Design the driven pulley of a belt axis for a 15 mm wide HTD 3M belt that must move 42 mm a turn. It transmits 0.95 N m, reversing, at up to 3000 rpm, while the belt pulls it sideways with 320 N. From the belt's mid-plane, two ball bearings with 8 mm bores and 6 mm width have their inner faces 9 mm either side, and a loose guide flange 1.1 mm thick lies between each of them and the teeth. On the motor's side, a clamping coupling hub with an 8 mm bore grips from 30 to 40 mm. That side's bearing has to pass over the hub's seat. The yearly need is 500.

Forty-two millimetres a turn at 3 mm pitch is 14 teeth, on a body only 12.6 mm across. A pulley fixed to a separate shaft would need a joint that stands the reversing torque, so teeth, journals and coupling stub are one piece.

It is sawn from toothed 7075-T6 bar, turned at both ends, hard anodised against belt wear, then ground to size between centres.
- The teeth are 15.8 mm wide, which fills the space between the flanges and gives the belt 0.8 mm of play.
- The journals reach 15 mm either side, to the bearings' outer faces, and are 8.01 mm for a light press fit.
- The stub runs on to 40 mm at 7.99 mm, so the bearing slides over it and the hub grips it over 9.6 mm, up to the end's chamfer.
- Bending at the teeth's shoulder is 160 N x 4.1 mm / 50 mm³ = 13 MPa, and torsion in the stub 9 MPa.

The model, in FreeCAD:

```python
"""Drive pulley. Teeth, journals and the coupling's stub are one piece, so that no joint carries the reversing torque; the stub points to -z."""

import math
import FreeCAD as App
import Part
from FreeCAD import Vector

LEAD_IN = 0.4
BELT_PITCH = 3
BELT_LAND = 0.38
TEETH = 14
TRAVEL_A_TURN = TEETH * BELT_PITCH
PITCH_R = TRAVEL_A_TURN / (2 * math.pi)
PULLEY_R, PULLEY_W = PITCH_R - BELT_LAND, 15.8
GROOVE_W, GROOVE_DEEP, TIP_R = 2, 1.28, 0.25
FLANGE_L = 1.1
BEARING_Y = PULLEY_W / 2 + FLANGE_L  # the bearings' inner faces
DRIVE_D = 8
DRIVE_FIT = 0.01
STUB_PLAY = 0.01
DRIVE_BEARING = (11.5, 16.4, 19, 6)  # 698: inner ring, shield, outside, width
COUPLING_Y = -45
COUPLING_HUB = 10
DRIVE_SHAFT_END = COUPLING_Y + COUPLING_HUB / 2
GROOVE_R = PULLEY_R - GROOVE_DEEP + GROOVE_W / 2  # to the centre of a groove's round floor
DRIVE_JOURNAL = DRIVE_D + DRIVE_FIT
STUB_D = DRIVE_D - STUB_PLAY
DRIVE_FACE = BEARING_Y + DRIVE_BEARING[3]


def polar(radius, angle):
    return Vector(radius * math.cos(angle), radius * math.sin(angle), 0)


def toothed_section():
    """The section of the hobbed pulley bar."""
    # A tip's round touches the outside from within and the groove from without
    groove_r = GROOVE_W / 2
    tip_centre_r = PULLEY_R - TIP_R
    tip_angle = math.acos(
        (tip_centre_r**2 + GROOVE_R**2 - (groove_r + TIP_R) ** 2) / (2 * tip_centre_r * GROOVE_R)
    )
    groove_centre = Vector(GROOVE_R, 0, 0)
    tip_centre = polar(tip_centre_r, tip_angle)
    crest = polar(PULLEY_R, tip_angle)
    root = groove_centre + (tip_centre - groove_centre) * (groove_r / (groove_r + TIP_R))
    bisector = (crest - tip_centre) + (root - tip_centre)
    middle = tip_centre + bisector * (TIP_R / bisector.Length)
    low_crest, low_middle, low_root = [Vector(p.x, -p.y, 0) for p in (crest, middle, root)]

    # One groove with its two tips, and the land up to the next groove
    step = 2 * math.pi / TEETH
    tooth = [
        Part.Arc(low_crest, low_middle, low_root).toShape(),
        Part.Arc(low_root, Vector(GROOVE_R - groove_r, 0, 0), root).toShape(),
        Part.Arc(root, middle, crest).toShape(),
        Part.Arc(crest, polar(PULLEY_R, step / 2), polar(PULLEY_R, step - tip_angle)).toShape(),
    ]
    edges = [
        edge.rotated(Vector(0, 0, 0), Vector(0, 0, 1), i * 360 / TEETH)
        for i in range(TEETH)
        for edge in tooth
    ]
    return Part.Face(Part.Wire(edges))


section = toothed_section().translated(Vector(0, 0, -PULLEY_W / 2))
teeth = section.extrude(Vector(0, 0, PULLEY_W))
journals = Part.makeCylinder(DRIVE_JOURNAL / 2, 2 * DRIVE_FACE, Vector(0, 0, -DRIVE_FACE))
stub = Part.makeCylinder(STUB_D / 2, -DRIVE_SHAFT_END, Vector(0, 0, DRIVE_SHAFT_END))
pulley = teeth.multiFuse([journals, stub]).removeSplitter()

ends = [
    edge
    for edge in pulley.Edges
    if min(abs(edge.CenterOfMass.z - z) for z in (DRIVE_SHAFT_END, DRIVE_FACE)) < 1e-4
]
pulley = pulley.makeChamfer(LEAD_IN, ends)

result = pulley
Part.show(result)
```
